- The soft end of a robot thumb, pressed on objects with 15 N.
- Datum: the last joint's axis on the thumb's mid-plane; x toward the tip, y away from the gripping side.
- It sits on a metal bone 8 mm thick, from y = 2.5 to 10.5 mm. The bone's end is rounded to a 4 mm radius and reaches x = 24 mm. Weight-saving holes pass through the bone.
- The segment behind reaches about 5 mm past the joint's axis on the gripping side. The tip turns 25° toward that side.
- It should give way most where it grips, and stay on when an object is dragged off sideways.
- Dry rooms, bare hands, ordinary workshop dirt.
- One per hand, 500 hands a year.

The grip side needs depth of rubber and the back does not, so the bone sits off-centre in the cap. At its deepest, 14 mm ahead of the joint, 5.5 mm of NBR lies under the bone, and only 2.9 mm behind it. At the tip 4.4 mm remains, since the cap ends at x = 28.4 mm.

The cap is compression moulded round a core that forms the socket. The socket copies the bone: 8 mm by 8 mm, with a round end. Its flat sides stop the cap from turning, and the bond on all sides takes a sideways drag. It also covers the bone's holes.

Outside, the cap is 16 mm wide at the root and narrows in a smooth curve to a blunt tip, with no edge that an object could catch.

The rear edge is not square. On the gripping side it starts about 5.5 mm ahead of the joint and slants forward, which makes way for the segment when the tip bends. On the back it reaches behind the joint.

The part in CadQuery (millimetres):

```python
"""Thumb cap."""

import math
import cadquery as cq

CORE_W = 8
CAP_ROWS = [(-4, -2, 15, -8, 8, 3, 0), (8, -2.8, 14.1, -8, 8, 3, 0), (14, -3, 13.4, -7.9, 7.9, 2.9, 0), (20, -1.9, 12.8, -7.3, 7.3, 2.7, 0), (23.6, -0.3, 12.4, -6.3, 6.3, 2.5, 0),
            (26, 1.7, 12, -5, 5, 2.3, 0), (27.6, 4.1, 10.8, -3.1, 3.1, 2.1, 0), (28.4, 6.6, 8.8, -1, 1, 2, 0)]
CORE_BONE = (20, 6.5)
CORE_BONE_R = 4


def section(x, y0, y1, z0, z1, n, mid):
    """The outline across x. n: 2 an ellipse, 5 nearly square."""
    y, half, edges = (y0 + y1) / 2, (y1 - y0) / 2, []
    turns = [k * math.pi / 400 for k in range(401)]
    rise = [abs(math.sin(t)) ** (2 / n) if 0 < k < 400 else 0 for k, t in enumerate(turns)]
    for high in (z1 - mid, z0 - mid):
        fine = [cq.Vector(x, y + half * math.copysign(abs(math.cos(t)) ** (2 / n), math.cos(t)), mid + high * r) for t, r in zip(turns, rise)]
        run = [0]
        for a, b in zip(fine, fine[1:]):
            run.append(run[-1] + (b - a).Length)
        points = [fine[0]]
        for k in range(1, 12):
            s = run[-1] * k / 12
            i = sum(r <= s for r in run) - 1
            points.append(fine[i] + (fine[i + 1] - fine[i]) * ((s - run[i]) / (run[i + 1] - run[i])))
        points.append(fine[-1])
        ways = [cq.Vector(0, 0, way * high).normalized() * (run[-1] / 12) for way in (1, -1)]
        edges.append(cq.Edge.makeSpline(points, tangents=ways, parameters=list(range(13)), scale=False))
    return cq.Wire.assembleEdges(edges)


def even(rows, count=20):
    """Rows at even steps, on curves that pass through the given ones and never overshoot them."""
    steps = [math.hypot(b[0] - a[0], max(abs(v - u) for u, v in zip(a[1:5], b[1:5]))) for a, b in zip(rows, rows[1:])]
    rates = [[(v - u) / h for u, v in zip(a, b)] for a, b, h in zip(rows, rows[1:], steps)]
    slopes = [rates[0], *([2 * p * q / (p + q) if p * q > 0 else 0 for p, q in zip(a, b)] for a, b in zip(rates, rates[1:])), rates[-1]]
    out = []
    for i in range(count):
        s, k = i * sum(steps) / (count - 1), 0
        while k < len(steps) - 1 and s > steps[k]:
            s, k = s - steps[k], k + 1
        t, h = s / steps[k], steps[k]
        out.append([(1 + 2 * t) * (1 - t) ** 2 * a + t * (1 - t) ** 2 * h * p + t * t * (3 - 2 * t) * b + t * t * (t - 1) * h * q
                    for a, b, p, q in zip(rows[k], rows[k + 1], slopes[k], slopes[k + 1])])
    return out


def body(rows):
    """A smooth solid along x through rows (x, y0, y1, z0, z1, n, mid)."""
    return cq.Workplane(obj=cq.Solid.makeLoft([section(*r) for r in even(rows)]))


def cap_blank():
    side = (
        cq.Workplane("XY", origin=(0, 0, -10))
        .polyline([(0.6, 18), (-2.2, 12.4), (2, 8.4), (5.2, 3.8), (5.5, -0.8), (9, -5), (32, -5), (32, 18)])
        .close()
        .extrude(20)
    )
    for x, y, r in [(-2.2, 12.4, 1), (2, 8.4, 8), (5.2, 3.8, 5)]:
        side = side.edges(cq.selectors.NearestToPointSelector((x, y, 0))).fillet(r)
    return body(CAP_ROWS).intersect(side)


def cap_socket():
    x, y = CORE_BONE
    return (
        cq.Workplane("XY", origin=(0, 0, -CORE_W / 2))
        .moveTo(-20, y - CORE_BONE_R)
        .lineTo(x, y - CORE_BONE_R)
        .threePointArc((x + CORE_BONE_R, y), (x, y + CORE_BONE_R))
        .lineTo(-20, y + CORE_BONE_R)
        .close()
        .extrude(CORE_W)
    )


result = cap_blank().cut(cap_socket())
```
